Three legs prop up a folding solar panel, and each is a flat cloth sleeve that needs a stiff core. The sleeve is 76 mm wide and 298 mm deep from its closed foot, and is sewn shut along both sides and the top after the core is in, so the needle must not meet it. The leg stands 15 degrees from upright, hinged in cloth at the top and free on the ground at the foot; it bears up to 9 N in still air and 30 N in a 10 m/s wind. For stowing, sleeve and core together may be 4 mm thick, and 60,000 cores are needed a year.

With both ends free to turn, the core fails by buckling. A strip of aluminium 5052-H32, 56 x 1.5 mm and 293 mm long, buckles at pi2 x 70,000 x 15.75 / 293² = 127 N, about four times the load in the wind. At 1 mm it would hold only about 38 N, too little for a gust or a knock.

The width leaves 10 mm of sleeve on each side for the seams, and the length leaves 5 mm at the top. With its two cloths the leg is 2.5 mm thick.

The strip is blanked in one stroke. Its corners have a 5 mm radius and its edges are brushed, because the foot presses it into the fold of the cloth with every use.

The part in FreeCAD (millimetres):

```python
"""Leg stiffener."""

import FreeCAD as App
import Part
from FreeCAD import Vector
from math import cos, radians, sin

HEIGHT = 528
TILT = 45
CLOTH = 0.5
FOAM = 1.5
BOARD_T = 1.2
EVA = 0.55
FILM = 0.2
Z_BOARD = CLOTH + FOAM
Z_MELT = Z_BOARD + BOARD_T + EVA
COVER = Z_MELT + EVA + FILM
EDGE_R = COVER / 2 + CLOTH
PANEL_H = HEIGHT - 2 * EDGE_R
LOOP_T = 0.5
LEG_Y = 150
LEG_ANGLE = 60
LEG_W = 76
LEG_START = 4
LEG_CORE, LEG_CORE_R, LEG_SEAM = 1.5, 5, 10
LEG_T = LEG_CORE + 2 * CLOTH
LEG_OFF = (CLOTH + LEG_T) / 2
AXIS_Z = PANEL_H / 2 * sin(radians(TILT)) - COVER / 2 * cos(radians(TILT)) + EDGE_R + LOOP_T
CREASE_Z = AXIS_Z + LEG_Y * sin(radians(TILT)) - CLOTH / 2 * cos(radians(TILT))
LEG_L = (CREASE_Z - LEG_OFF * cos(radians(TILT + LEG_ANGLE)) - LEG_T / 2) / sin(radians(TILT + LEG_ANGLE))

# from the foot; it leaves room for the sleeve's seams
width = LEG_W - 2 * LEG_SEAM
length = LEG_L - LEG_START - LEG_SEAM / 2
plate = Part.makeBox(width, length, LEG_CORE, Vector(-width / 2, -length, 0))
corners = [e for e in plate.Edges if e.BoundBox.ZLength > LEG_CORE / 2]
result = plate.makeFillet(LEG_CORE_R, corners)

Part.show(result)
```
